Four hundred times a year we mount a 400 W servomotor upright on a cast robot arm, and its belt has to be tensioned. This is the piece between the two.

Take the motor's axis as x = y = 0 and the casting's top as z = 0. The casting has M5 threads at (9, 39), (40, -22) and (50, 0), taking M5 x 25 with 1 mm washers. The motor has a 60 mm square flange, 8 thick, a 50 mm pilot and four M4 x 16 on a 70 circle. Its pulley, 32.5 across, hangs through into the arm. The belt leads to a shaft at (-75, 30) and pulls 200 N; give it 2 mm of travel each way. Another motor's mount begins at y 48.

The motor sits under a closed cover, so its heat must leave through this piece.

Heat and threads both ask for thickness, so I mill the mount from 12 mm 6061 plate in two set-ups. Its flat underside lies on the casting as a path for the heat. An M4 x 16 through the motor's 8 mm flange gets 8 mm of thread.

The belt runs mostly along x: 75 of its 81 mm. Three slots along x, each with 4 mm of travel, therefore set the tension with the M5 screws slackened.

The outline starts as the motor's 60 mm square. A foot runs back to x 59 for two of the screws, and a 16.5 mm wide ear reaches y 45.5 for the third. That stays 2.5 mm short of the neighbouring mount, and since the piece slides only along x, the gap remains. The pilot bore, 50.1, goes right through, so the pulley passes with the motor.

CAD program (CadQuery, mm):

```python
"""Roll motor mount."""

import math
import cadquery as cq

LINK = 240
QUILL = (-2 * LINK, 0)
LEAD_IN = 0.5  # chamfer of bores and spigots
CLEAR = {3: 3.4, 4: 4.5, 5: 5.5, 6: 6.6, 8: 9, 10: 11}


def belt_span(teeth, n1, n2):
    """The distance between two pulleys on which an endless 5 mm belt is tight."""
    r1, r2, span = n1 * BELT_PITCH / math.tau, n2 * BELT_PITCH / math.tau, teeth * BELT_PITCH / 3
    for _ in range(20):
        a = math.asin((r1 - r2) / span)
        span = (teeth * BELT_PITCH - r1 * (math.pi + 2 * a) - r2 * (math.pi - 2 * a)) / (2 * math.cos(a))
    return span


def behind(place, distance, y):
    """The place on the line y that lies so far behind another."""
    return place[0] + math.sqrt(distance**2 - (y - place[1]) ** 2), y


BELT_PITCH = 5
ROLL_BELT = dict(teeth=78, wheels=(66, 18), z=514, width=12)  # pulls 200 N at the peak, and bears 335
NOSE_BELT = dict(teeth=88, wheels=(60, 20), z=414, width=30)  # pulls 630 N at the peak, and bears 840
COUNTER = behind(QUILL, belt_span(NOSE_BELT["teeth"], *NOSE_BELT["wheels"]), -12)
ROLL_MOTOR = behind(COUNTER, belt_span(ROLL_BELT["teeth"], *ROLL_BELT["wheels"]), -42)
SMALL_MOTOR = dict(frame=60, pilot=50, motor_pcd=70, motor_screw=4)
PLATE_T = 12
SLOT_TRAVEL = 4
ROLL_POSTS = [(-281, -3), (-250, -64), (-240, -42)]
ROLL_FOOT = (-231, -32, 3.5)

MOUNT_HALF = SMALL_MOTOR["frame"] / 2


def seen_from(origin, places):
    return [(x - origin[0], y - origin[1]) for x, y in places]


def roll_mount_outline():
    (rear, near), (_, far), (ear, _) = seen_from(ROLL_MOTOR, [ROLL_FOOT[:2], ROLL_FOOT[::2], ROLL_POSTS[0]])
    h = MOUNT_HALF
    return [(-h, -h), (rear, -h), (rear, near), (h, near), (h, h), (ear + 7.5, h), (ear + 7.5, far), (ear - 9, far), (ear - 9, h), (-h, h)]


mount = (
    cq.Workplane("XY")
    .polyline(roll_mount_outline())
    .close()
    .extrude(PLATE_T)
    .edges("|Z")
    .fillet(6.5)
)

# They let the belt be tightened.
slots = (
    cq.Workplane("XY")
    .pushPoints(seen_from(ROLL_MOTOR, ROLL_POSTS))
    .slot2D(SLOT_TRAVEL + CLEAR[5], CLEAR[5])
    .extrude(PLATE_T)
)

result = (
    mount.cut(slots)
    .faces(">Z")
    .workplane(origin=(0, 0, 0))
    .hole(SMALL_MOTOR["pilot"] + 0.1)
    .faces(">Z")
    .edges(cq.selectors.RadiusNthSelector(-1))
    .chamfer(LEAD_IN)
    .faces(">Z")
    .workplane(origin=(0, 0, 0))
    .polarArray(SMALL_MOTOR["motor_pcd"] / 2, 45, 360, 4)
    .hole(SMALL_MOTOR["motor_screw"])
)
```
